- Needed: 20,000 a year, one for each three-pole switch in a motor control cabinet.
- The switch's plastic drive case stands at the right-hand end of a row of poles that have their own screws. This part ties the case to the cabinet's steel back plate.
- Datum: the point on the back plate behind the middle of the case, level with the cross shaft.
- The case's flat right side is 18 mm to the right. Two 3.5 mm screws enter it 14 mm in front of the back plate, 27 and 50 mm below the datum.
- The case ends 59.5 mm below the datum. The back plate takes M5 screws 75 mm below it, 20.5 and 31 mm to the right, driven from the front.
- Limits: 59 mm to the right, 92 mm down.
- Load: 10 N m on the handle, held over 74.5 mm to the nearest pole screw, gives 134 N up or down.
- Dry indoor air.

Two flat faces at right angles have to be joined, one on the case's side and one on the back plate. A single bend does that, so the foot is blanked and pierced from 2 mm DC01, bent once and zinc plated against rust.

The flange on the case is 40 mm high and 21 deep, with two 4 mm holes for the case screws. The 134 N acts along the flange and along the plate, so both carry it edgewise, where sheet is stiff.

The plate runs down to 83 mm below the shaft. That puts its two holes under the case's end, in reach of a screwdriver. They are 8 mm wide, so M5 screws have room to line up but need washers. The left hole also runs down into a 5.4 mm slot.

Below the flange the plate extends back to the left, past the line of the bend. A 4 mm gap separates the two, because without it the sheet would tear where the bend ends. The inner bend radius is 2 mm, one thickness.

The model, in build123d:

```python
"""Mounting foot."""

from math import radians, sin
from build123d import *

PITCH = 36
AXIS_HEIGHT = 83
DRAFT = 0.5
SIDE = PITCH / 2
CASE_SCREWS = [(14, 27), (14, 50)]
FOOT, FOOT_RADIUS, FOOT_PLATE, FOOT_CORNER = 2, 2, (10, 38, -AXIS_HEIGHT, -61), 5
FOOT_FLANGE, FOOT_FLANGE_HEIGHTS = 21, (-57, -17)
FOOT_HOLES, FOOT_HOLE_D, FOOT_SLOT = [(20.5, -75), (31, -75)], 8, (17.8, 23.2, -80.3, -75)


def outline(points, radius=0):
    with BuildSketch() as sketch:
        Polygon(*points, align=None)
        if radius:
            fillet(sketch.vertices(), radius)
    return sketch.sketch


def rect(x0, x1, y0, y1):
    return outline([(x0, y0), (x1, y0), (x1, y1), (x0, y1)])


def disc(diameter, *centres):
    with BuildSketch() as sketch:
        with Locations(*centres or [(0, 0)]):
            Circle(diameter / 2)
    return sketch.sketch


def prism(sketch, start, end, angle=DRAFT):
    """The sketch extruded along Z from start to end, narrowing by the draft angle."""
    root = Plane((0, 0, start), z_dir=(0, 0, end - start))
    solids = [Solid.extrude(Pos(Z=start) * face, (0, 0, end - start)) for face in sketch.faces()]
    return Part([s.draft(s.faces() - s.faces().filter_by(Plane.XY), root, angle) if angle else s for s in solids])


def pad(sketch, start, end, angle=DRAFT, on=Plane.XY):
    add(on * prism(sketch, start, end, angle))


def pocket(sketch, start, end, angle=DRAFT, on=Plane.XY):
    add(on * prism(sketch, start, end, angle), mode=Mode.SUBTRACT)


def bent_strip(path, radius, thickness, width):
    """A strip that starts along X on the XY plane and bends toward Z."""
    with BuildPart() as strip:
        with BuildLine():
            at, way = Vector(0, thickness / 2), Vector(1, 0)
            for straight, angle in path:
                at = Line(at, at + way * straight) @ 1
                if angle:
                    turned = way.rotate(Axis.Z, angle)
                    chord = 2 * (radius + thickness / 2) * sin(radians(abs(angle) / 2))
                    at, way = TangentArc(at, at + (way + turned).normalized() * chord, tangent=way) @ 1, turned
        with BuildSketch(Plane.YZ):
            Rectangle(thickness, width, align=(Align.MIN, Align.CENTER))
        add(sweep(mode=Mode.PRIVATE), rotation=(90, 0, 0))
    return strip.part


def foot_plate(edge):
    """The part of the foot that lies on the mounting plate, with its web drawn back to x = edge."""
    x0, x1, y0, y1 = FOOT_PLATE
    low, high = FOOT_FLANGE_HEIGHTS
    relief = SIDE + FOOT + FOOT_RADIUS + 2
    with BuildSketch() as plate:
        Polygon((x0, y0), (x1, y0), (x1, high), (edge, high), (edge, low), (relief, low), (relief, y1), (x0, y1), align=None)
        fillet(plate.vertices().filter_by(lambda corner: corner.Y == y0 or corner.X == x1), FOOT_CORNER)
        fillet(plate.vertices().filter_by(lambda corner: corner.Y == y1 or corner.X == relief), 1.5)
        add([disc(FOOT_HOLE_D, *FOOT_HOLES), rect(*FOOT_SLOT)], mode=Mode.SUBTRACT)
    return plate.sketch


low, high = FOOT_FLANGE_HEIGHTS
start = SIDE + FOOT + FOOT_RADIUS + 0.25
flange = bent_strip([(0.25, 90), (FOOT_FLANGE - FOOT - FOOT_RADIUS, 0)], FOOT_RADIUS, FOOT, high - low)
with BuildPart() as foot:
    pad(foot_plate(start), 0, FOOT, 0)
    add(Pos(start, (low + high) / 2) * Rot(Z=180) * flange)
    pocket(disc(4, *[(-height, depth) for depth, height in CASE_SCREWS]), SIDE, start, 0, Plane.YZ)

result = foot.part
```
